- Closes the underside of a bench centrifuge and carries its ballast and feet.
- Datum: motor axis, z up from the bench, front −y; mm.
- Fits inside the housing's hem: radius 86.7 at the sides, 95.7 at the front, and a rear block 58 wide to y 92.2.
- Housing bosses for 2.9 x 9.5 tapping screws: faces at z 36, at (±41,−51) and (±41,45). Four suction feet, 6 high, press in from below on the same axes and need bores of 7.6.
- Ballast: a steel stack 6 thick, Ø154, bore 50, with holes of 12.5 on the four bosses' axes; M4 bolts at (0,±48).
- Foot ring: ten Ø4 studs at radius 80.5, growing to 87.2 toward the front, for a 2.2 floor.
- Motor tail: Ø13, ends at z 10, floats on rubber. Stop it after 1.5 when a hand bears on the rotor. It needs cooling air from below. Its two terminals, at x ±11.8, hang to z 7.
- 10,000 a year.

The base is an ABS tray with a 2.2 mm floor, its underside at z 6, and a low rim inside the hem. The housing's bosses end 30 mm above it. Rather than use long screws, four hollow pillars rise to them. Each is 11.5 mm across at its foot, with a 2.2 mm top under which a 9.5 mm screw sits. The 7.6 mm bore then takes the suction foot's stem, which hides the screw.

Under the motor the floor drops 3.5 mm into a 44 mm well. A ring stands in it up to z 8.5 and catches the motor's tail after 1.5 mm. Twelve slots around the ring, about 250 mm² in all, let air in.

Holes for the ballast bolts and the ring's studs run straight through. A core forms the upper side and a cavity the underside with the bores, so there are no slides. The sprue sits under the well, clear of the bench.

The model, in build123d:

```python
"""Base."""

import math
from functools import cache
from build123d import *

NOSE = [1, 0.76, 0.49, 0.27, 0.11, 0.03, 0, 0, 0, 0, 0, 0, 0]
WAVE = [19, 14, 7.7, 3.5, 1.2, 0.2, 0, 0, 0.1, 0.7, 3, 4.5, 4.5]
WALL, DRAFT = 2, 1
HEM_Z = 5.5
HEM = (88.7, HEM_Z, 9, 0)
BLOCK_W = 62
BLOCK_Y = 94.2
BOSS_Z = 36
BASE_SCREWS = [(-41, -51), (41, -51), (-41, 45), (41, 45)]
MOTOR_Z = 63
MOTOR_L = 50
MOTOR_BOSS = 13
MOTOR_TAIL = 3
MOTOR_FLOAT = 1.5
BASE_Z, BASE_T, BASE_RIM, WELL_D, WELL_DROP, PILLAR_D, PILLAR_BORE = 6, 2.2, 5, 44, 3.5, 11.5, 7.6
BALLAST_SCREWS = [(0, -48), (0, 48)]
NUB_RING = (80.5, 9)
NUB_PLACES = 34
STUD_D = 4


def tan(degrees):
    return math.tan(math.radians(degrees))


def polar(radius, degrees):
    return radius * math.cos(math.radians(degrees)), radius * math.sin(math.radians(degrees))


def outline(radius, z, nose=0, wave=0):
    """The egg-shaped plan at one height, lifted by a share of the wave."""
    steps = [abs(k - 12) for k in range(24)]
    points = [(*polar(radius + nose * NOSE[s], 90 + 15 * k), z + wave * WAVE[s]) for k, s in enumerate(steps)]
    return Wire([Edge.make_spline(points, periodic=True, parameters=list(range(25)))])


def ruled(*outlines):
    return Solid.make_loft([outline(*o) for o in outlines], ruled=True)


def turned(*corners):
    """A solid of revolution about z through (radius, z) corners; a third number rounds that corner."""
    with BuildPart() as solid:
        with BuildSketch(Plane.XZ) as profile:
            Polygon(*[c[:2] for c in corners], align=None)
            for r, z, radius in (c for c in corners if len(c) == 3):
                fillet(profile.vertices().sort_by_distance((r, z))[0], radius)
        revolve(axis=Axis.Z)
    return solid.part


def post(d, z0, z1, draft=0.5):
    """A round post or core pin, d across at z0, that narrows toward z1."""
    r = d / 2
    return turned((0, z0), (r, z0), (r - abs(z1 - z0) * tan(draft), z1), (0, z1))


def on_ring(degrees):
    """A place on the foot ring, so many degrees from the rear."""
    step, part = divmod(abs(degrees - 180) / 15, 1)
    nose = NOSE[int(step)] * (1 - part) + NOSE[int(step) + 1] * part
    return polar(NUB_RING[0] + NUB_RING[1] * nose, 90 + degrees)


RING_PLACES = [on_ring((k + 0.5) * 360 / NUB_PLACES) for k in range(NUB_PLACES)]
STUDS = [RING_PLACES[k] for k in (1, 5, 8, 11, 15, 18, 22, 25, 28, 32)]


@cache
def base_form(inset):
    """The base's tray as a solid, less a skin of that thickness."""
    r, top = HEM[0] - WALL - 0.35 - 0.8 * inset, BASE_Z + BASE_RIM
    with BuildPart() as form:
        add(ruled((r - 0.3 * inset, BASE_Z + inset, HEM[2]), (r - 0.4, top + inset, HEM[2] - 0.4)))
        with BuildSketch(Plane.XY.offset(BASE_Z + inset)):
            with Locations((0, BLOCK_Y - WALL - 0.3 - inset)):
                RectangleRounded(BLOCK_W - 2 * (WALL + 0.3 + inset), 30, 3, align=(Align.CENTER, Align.MAX))
        extrude(amount=BASE_RIM, taper=DRAFT if inset == 0 else -DRAFT)
        add(post(WELL_D - 2 * inset, BASE_Z + inset, BASE_Z - WELL_DROP + inset, 20))
    return form.part


@cache
def make_base():
    """Hollow pillars take the screws and the feet; the well under the motor lets air in."""
    floor, stop = BASE_Z - WELL_DROP + BASE_T, MOTOR_Z - MOTOR_L - MOTOR_TAIL - MOTOR_FLOAT
    with BuildPart() as base:
        add(base_form(0))
        add(base_form(BASE_T), mode=Mode.SUBTRACT)
        with Locations((0, 0, floor)):  # stops the motor when a hand bears on the rotor
            add(post(MOTOR_BOSS - 2, 0, stop - floor) - post(MOTOR_BOSS - 5, stop - floor, 0))
        with Locations(*BASE_SCREWS):
            add(post(PILLAR_D, BASE_Z + BASE_T, BOSS_Z, DRAFT))
            add(post(PILLAR_BORE, BASE_Z, BOSS_Z - BASE_T, DRAFT), mode=Mode.SUBTRACT)
            Hole(1.6)
        with Locations(*BALLAST_SCREWS):
            Hole(2.25)
        with Locations(*STUDS):
            Cylinder(STUD_D / 2, 2 * (BASE_Z + BASE_T), mode=Mode.SUBTRACT)
        with BuildSketch():
            with PolarLocations(13, 12):
                SlotOverall(10, 2.2)
        extrude(amount=BASE_Z + BASE_T, mode=Mode.SUBTRACT)
    return base.part


result = make_base()
```
